Beside an air conditioner's evaporator compartment lies a thin steel side wall, warm and humid on its outer face. This lining keeps the wall from sweating. Depths are from the casing's rear, heights from the casing's underside, in mm.
- The free strip of wall lies between the rear panel's flange, which ends at depth 24, and the partition's flange, which begins at depth 118.
- Below, a foam floor lining has its top at height 446. Above, the roof's flange begins at height 1280.
- A drain pan's edge stands 9.2 off the wall, low in the compartment.
- An M8 nut on a washer 24 across stands on the wall at depth 74, height 632. It must bear on steel and stay within reach.
- Condensate wets the compartment.
- The lining is fitted by hand from the open rear, before the pan.
- 400 a year.

Closed-cell foam insulates the wall and takes up no condensate. It is self-adhesive, so it needs no fixings through the wall, and a steel-rule die cuts outline and hole in one stroke.

The sheet is 90 mm wide and 830 mm long. It covers depths 26 to 116, which leaves 2 mm to the flange on either side for placing it by hand. It stands on the floor lining at height 446 and ends 4 mm below the roof's flange.

At 6 mm thick it stays 3.2 mm clear of the drain pan.

A 28 mm hole surrounds the nut's 24 mm washer with 2 mm to spare. The washer therefore clamps on steel, not on foam that would creep and let the bolt go slack. The hole's centre is 186 mm above the lower end and 3 mm off the middle of the width, toward the partition.

The model, in build123d:

```python
"""Box side lining. A control box is bolted to the wall's outer face, and one of its four nuts stands in this sheet's hole.

The origin is the middle of the glued face, at depth 71 and height 861; x points to the casing's rear, y up, and z off the wall into the compartment.
"""

from build123d import *

LEFT = (-1, 0, 0)
RIGHT = (1, 0, 0)
FRONT = (0, -1, 0)
REAR = (0, 1, 0)
BOTH = (-1, 1)
WIDTH = 570
HEIGHT = 1300
SHEET = 1.2
HALF = WIDTH / 2
FLANGE = 24
FLOOR_Z = 440
FOAM = 6
LINING_WIDTH = 90
LINING_Y = -71
LINING_Z = (FLOOR_Z + FOAM, HEIGHT - FLANGE)
BOX_Y, BOX_Z = -202, 502
LARGE_M8_WASHER = (24, 8.4, 2)
RAIL = (340, 40, 10)
BOX_OUT = RAIL[2] + LARGE_M8_WASHER[2]  # from the wall's outer face to the back of the control box: a rail and a washer
FOOT_BOLTS = (256, 260)


def frame(origin, x_dir, z_dir):
    return Location(Plane(origin, x_dir, z_dir))


def corners(size):
    return [(i * size[0] / 2, j * size[1] / 2) for j in BOTH for i in BOTH]


def within(place, seats):
    """Seats of the product, in the coordinates of the piece that stands at place."""
    return [place.inverse() * at for at in seats]


def behind(seats, stack):
    """The seats of the nuts on the far side of a stack."""
    return [at * Pos(0, 0, -stack) * FLIP for at in seats]


FLIP = Rot(180, 0, 0)
LEFT_SIDE = frame((-HALF, 0, 0), REAR, RIGHT)
RIGHT_SIDE = frame((HALF, 0, 0), FRONT, LEFT)
LEFT_LINING, RIGHT_LINING = (side * Pos(-s * LINING_Y, sum(LINING_Z) / 2, SHEET) for s, side in zip(BOTH, (LEFT_SIDE, RIGHT_SIDE)))
BOX = frame((-HALF - BOX_OUT, BOX_Y, BOX_Z), FRONT, LEFT)
BOX_FEET = [BOX * Pos(p) for p in corners(FOOT_BOLTS)]


def plate(size, radius, holes=(), hole_d=0, opening=None, edge_break=0):
    """A flat oblong piece with round corners."""
    with BuildPart() as piece:
        with BuildSketch():
            RectangleRounded(size[0], size[1], radius)
            if opening:
                RectangleRounded(*opening, radius, mode=Mode.SUBTRACT)
            if holes:
                with Locations(*holes):
                    Circle(hole_d / 2, mode=Mode.SUBTRACT)
        extrude(amount=size[2])
        if edge_break:
            chamfer(piece.faces().sort_by(Axis.Z)[-1].outer_wire().edges(), edge_break)
    return piece.part


def make_side_lining():
    return plate((LINING_WIDTH, LINING_Z[1] - LINING_Z[0], FOAM), 2)


with BuildPart() as lining:
    add(make_side_lining())
    with Locations(*within(LEFT_LINING, behind(BOX_FEET, BOX_OUT))):
        Cylinder(LARGE_M8_WASHER[0] / 2 + 2, 4 * FOAM, mode=Mode.SUBTRACT)

result = lining.part
```
